Both sides of a robot's camera fork need a removable cover, one over the tilt drive and one over the tilting head's cable, 200 covers a year. Use the tilt axis and the fork's centre plane as datums. The outside must continue the fork's shape: a 61 mm ball above the axis and an upright cylinder of the same radius below it, down to 65 mm under the axis. The cover meets the fork's shell 43.5 mm from the centre plane. A metal arm's outer face lies at 47 mm, with M2.5 threads 30.5 mm fore and aft, level with the axis and 47 mm below it, and one 30.5 mm above it. A pulley 40 mm across turns at 48 to 55 mm. The cover carries no load but must stand rain and sun.

A mould would not pay at 200 a year, so the cover is printed in ASA, which stands sunlight, then filled, sanded and painted. It prints standing on its lower edge. The wall is 2 mm, but over the pulley it is thinned to 1.3 mm, which gives the pulley's rim 1.1 mm of room without a bulge outside. Five bosses, 8.4 mm across, reach in to the arm, so that the screws press plastic onto metal and do not bend the wall. Their heads sink into 5.4 mm counterbores over 2.5 mm of material. A 0.3 mm seam all round leaves space for a bead of sealant. The curved edge is trimmed by 1 mm where ball and joint plane would meet in a feather edge; that leaves a rim about 0.9 mm thick, which can be printed and sanded.

The part in CadQuery (millimetres):

```python
"""Side cover, drawn on the +x side. The fork's centre plane is x = 0, and the tilt axis runs along x at z = 182."""

from math import sqrt
import cadquery as cq

CLEAR = {2: 2.4, 2.5: 2.9, 3: 3.4, 4: 4.5, 5: 5.5, 6: 6.6, 8: 9}
BALL_R = 61
TILT_Z = 182
SADDLE_Z = 117
COVER_X = 43.5
COVER_SCREWS = [(-30.5, -47), (30.5, -47), (-30.5, 0), (30.5, 0), (0, 30.5)]  # y, and height over the tilt axis
SHELL = 2
ARM_X = 41
ARM_T = 6


def bullet(radius, foot):
    """The fork's outline: a cylinder under a half ball."""
    c = radius * sqrt(0.5)
    return (
        cq.Workplane("XZ")
        .moveTo(0, foot)
        .lineTo(-radius, foot)
        .lineTo(-radius, TILT_Z)
        .threePointArc((-c, TILT_Z + c), (0, TILT_Z + radius))
        .close()
        .revolve(360, (0, 0, 0), (0, 1, 0))
    )


def cheek(radius, x, inward):
    """A block outward from the plane at x, with the outline where a bullet of this radius meets it, moved inward."""
    r = sqrt(radius ** 2 - x ** 2) - inward
    return (
        cq.Workplane("YZ", origin=(x, 0, 0))
        .moveTo(-r, SADDLE_Z)
        .lineTo(r, SADDLE_Z)
        .lineTo(r, TILT_Z)
        .threePointArc((0, TILT_Z + r), (-r, TILT_Z))
        .close()
        .extrude(radius)
    )


def screw_cylinders(x, d, length):
    """A cylinder on each cover screw's axis, from x outward."""
    return cq.Workplane("YZ", origin=(x, 0, TILT_Z)).pushPoints(COVER_SCREWS).circle(d / 2).extrude(length)


BLUNT = 1  # off the cover's feather edge
COVER_SEAT = 49.5

seam = 0.3
# the wall is thinned over the pulley, which then has 1.1 of room
pulley_room = bullet(BALL_R - SHELL + 0.7, SADDLE_Z - 1).intersect(
    cq.Workplane("YZ", origin=(0, 0, TILT_Z)).circle(24).extrude(BALL_R)
)
room = (
    pulley_room
    .union(bullet(BALL_R - SHELL, SADDLE_Z - 1))
    .cut(screw_cylinders(ARM_X + ARM_T, 8.4, 12))  # bosses, which bear on the arm
)
cover = (
    bullet(BALL_R, SADDLE_Z + seam)
    .cut(room)
    .intersect(cheek(BALL_R, COVER_X + seam, BLUNT))
    .cut(screw_cylinders(COVER_SEAT - 4, CLEAR[2.5], 4.5))
    .cut(screw_cylinders(COVER_SEAT, 5.4, 12.5))
)

result = cover
```
